Design the fixed ring of a ball turntable, 1,500 a year. All heights are from its foot, which stands on a 30 mm thick housing flange, 204 mm across. Thirty 20 mm balls run 25 mm up on a 222 mm circle, inside a turning ring with a 224 mm bore, and they must be put in after the rings are nested. Fifteen M16 bolts come up through the flange on a 175 mm circle with sixteen places; four M8 screws from above and two 10 mm dowels from below share that circle. A 110 mm cable bundle passes up the middle, and a turning flange passes 46 mm up. The worst ball carries 29 kN. Rubber lips rub on the ring above and below the balls, and grease must reach the balls from the bore.

The ring has to hold M16 threads and a loaded raceway close together. It is turned from a rolled ring of 42CrMo4, which can be induction hardened at the raceway while the threads stay tough.

The raceway is two arcs of 10.4 mm radius, so each ball touches at 45° and carries weight, tilt and side load. Between its grease channel and the M16 threads lie 4.7 mm of steel. The threads are 30 mm deep in 35 mm holes, blind under the 40 mm top.

A 22 mm radial hole lets in the balls. It takes the sixteenth bolt place, where no thread is in its way, and an 8 mm pin hole from below locks its plug.

The bore is 145 mm, which leaves room for a grease nipple beside the cables. Below the balls the ring narrows to a 204 mm neck, and the step gives the lower lip a flat face.

The model, in build123d:

```python
"""Inner ring. Its origin is on the axis at the height of the ball row, 25 mm above the foot."""

import math
from build123d import *

AXIS_Z = 55  # ball row, above the underside of the housing flange
BORE_D = 145
BOLTS, BOLT_D, BOLT_DRILL, BOLT_DEEP = 16, 16, 14, 30  # thread depth
BASE_PCD = 175
RACE_R = 111
BALL_D = 20
ARC_R, RACE_PLAY, RACE_GAP = 10.4, 0.02, 2
CHANNEL_W, CHANNEL_DEEP = 3, 0.8  # grease channel between the two arcs
PLUG_ANGLE = 22.5
PLUG_D = 22
PIN_D = 8
BAND_H, NECK_FILLET = 30, 1
BORE_NIPPLE_ANGLE = 123.75
RING_SCREW_ANGLE = 56.25
RING_HOLE_D, RING_SINK_D, RING_SINK_DEEP = 9, 15, 8
BLIND_DEEP = 35  # drilled depth under the M16 threads
DOWEL_ANGLE = 101.25
DOWEL_D = 10
DOWEL_DEEP = 14
BASE_D, BASE_H = 204, 30
TAP_ROOM = 3.5
BREAK = 0.5
NIPPLE_D = 10
NIPPLE_DRILL, NIPPLE_THREAD, GREASE_WAY_D = 9, 7.5, 4
BASE_ANGLES = [PLUG_ANGLE + 360 / BOLTS * k for k in range(1, BOLTS)]  # the plug takes the sixteenth place
RING_SCREW_ANGLES = [RING_SCREW_ANGLE + 90 * k for k in range(4)]
DOWEL_ANGLES = [DOWEL_ANGLE, DOWEL_ANGLE + 180]
UP = (Align.CENTER, Align.CENTER, Align.MIN)
DOWN = (Align.CENTER, Align.CENTER, Align.MAX)


def polar(r, angle):
    return r * math.cos(math.radians(angle)), r * math.sin(math.radians(angle))


def radial(r, angle, z=0):
    """A plane at that radius whose normal points to the ring's axis."""
    return Plane((*polar(r, angle), z), x_dir=(0, 0, 1), z_dir=(*polar(-1, angle), 0))


ARC_OFFSET = (ARC_R - BALL_D / 2 - RACE_PLAY) / math.sqrt(2)  # of each arc's centre, for contact at 45 degrees


def raceway(side):
    """Section of the groove in the turning ring (side 1) or the inner ring (side -1)."""
    with BuildSketch() as groove:
        with Locations((RACE_R - side * ARC_OFFSET, ARC_OFFSET)):
            Circle(ARC_R)
        with Locations((RACE_R - side * ARC_OFFSET, -ARC_OFFSET)):
            Circle(ARC_R, mode=Mode.INTERSECT)
        with Locations((RACE_R + side * CHANNEL_DEEP, 0)):
            Rectangle(BALL_D, CHANNEL_W)
    return groove.sketch


bore, out, top, bottom = BORE_D / 2, RACE_R - RACE_GAP / 2, BAND_H / 2, BASE_H - AXIS_Z
with BuildPart() as ring:
    with BuildSketch(Plane.XZ):
        Polygon((bore, bottom), (BASE_D / 2, bottom), (BASE_D / 2, -top), (out, -top), (out, top), (bore, top), align=None)
        root = vertices().sort_by_distance((BASE_D / 2, -top))[0]
        chamfer([v for v in vertices() if v != root], BREAK)
        fillet(vertices().sort_by_distance(root)[0], NECK_FILLET)
        add(raceway(-1), mode=Mode.SUBTRACT)
    revolve(axis=Axis.Z)
    with Locations([(*polar(BASE_PCD / 2, a), top) for a in RING_SCREW_ANGLES]):
        CounterBoreHole(RING_HOLE_D / 2, RING_SINK_D / 2, RING_SINK_DEEP)
    with Locations([(*polar(BASE_PCD / 2, a), bottom) for a in BASE_ANGLES]):
        Cylinder(BOLT_D / 2, BOLT_DEEP, align=UP, mode=Mode.SUBTRACT)
        Cylinder(BOLT_DRILL / 2, BLIND_DEEP, align=UP, mode=Mode.SUBTRACT)
    with Locations([(*polar(BASE_PCD / 2, a), bottom) for a in DOWEL_ANGLES]):
        Cylinder(DOWEL_D / 2, DOWEL_DEEP, align=UP, mode=Mode.SUBTRACT)
    with Locations((*polar(BASE_PCD / 2, PLUG_ANGLE), 0)):
        Cylinder(PIN_D / 2, -bottom, align=DOWN, mode=Mode.SUBTRACT)
    with Locations(radial(bore - 1, PLUG_ANGLE)):
        Cylinder(PLUG_D / 2, RACE_R - bore + 1, align=DOWN, mode=Mode.SUBTRACT)
    with Locations(radial(bore, BORE_NIPPLE_ANGLE)):
        Cylinder(NIPPLE_D / 2, 2 * NIPPLE_THREAD, mode=Mode.SUBTRACT)
        Cylinder(NIPPLE_DRILL / 2, NIPPLE_THREAD + TAP_ROOM, align=DOWN, mode=Mode.SUBTRACT)
        Cylinder(GREASE_WAY_D / 2, RACE_R - bore, align=DOWN, mode=Mode.SUBTRACT)

result = ring.part
```
